A slipping clutch protects the thumb drive of a prosthetic hand, and this nut sets its spring. It runs on an M6 × 0.5 thread on the thumb's carrier. Measured along that axis from the spring's inner edge, where a disc spring of 6.2 mm bore and 12.5 mm outside presses on it with 650 N, the flange of the carrier's plain bush, 11 mm across, lies 2.07 mm away; the nut turns with the carrier and may run on that flange. It is set once against a torque gauge, then locked with adhesive, and lives in grease and some sweat. 150 are needed a year.

Only 2.07 mm separate spring and bush, so a standard nut does not fit, and this one is 2 mm thick. The 0.07 mm that remains lets the carrier turn freely, while the nut's flat underside can still take a push along the axis.

Two millimetres hold four turns of the M6 × 0.5 thread. With half the length counted as metal, 650 N / (π × 5.5 × 2 × 0.5) = 38 MPa in shear, which stainless steel 303 bears easily. It also stands sweat and cuts well.

The outside is 10 mm. That supports the spring's inner edge, which starts at 6.2 mm, and keeps the nut inside the bush's 11 mm flange. Two flats, 9 mm apart, take a thin spanner for setting. The nut is parted off drawn 10 mm rod, so its outside needs no turning; then it is tapped and the flats are milled.

The model, in build123d:

```python
"""Clutch nut. Its underside, at z = 0, may run on the bush's flange; the spring presses on its other face, at z = NUT_T."""

from build123d import *

CLUTCH_THREAD = 6
NUT_D = 10
NUT_FLATS = 9
NUT_T = 2
CUT, KEEP = Mode.SUBTRACT, Mode.INTERSECT


def slab(xs, ys, zs, mode=Mode.ADD, at=Location()):
    """A box between two values on each axis."""
    with Locations(at * Pos(sum(xs) / 2, sum(ys) / 2, sum(zs) / 2)):
        Box(abs(xs[1] - xs[0]), abs(ys[1] - ys[0]), abs(zs[1] - zs[0]), mode=mode)


def width(w):
    return -w / 2, w / 2


def ring(outer, inner, length):
    with BuildPart() as part:
        with BuildSketch():
            Circle(outer / 2)
            Circle(inner / 2, mode=CUT)
        extrude(amount=length)
    return part.part


with BuildPart() as nut:
    add(ring(NUT_D, CLUTCH_THREAD, NUT_T))
    slab(width(NUT_FLATS), width(NUT_D), (0, NUT_T), KEEP)

result = nut.part
```
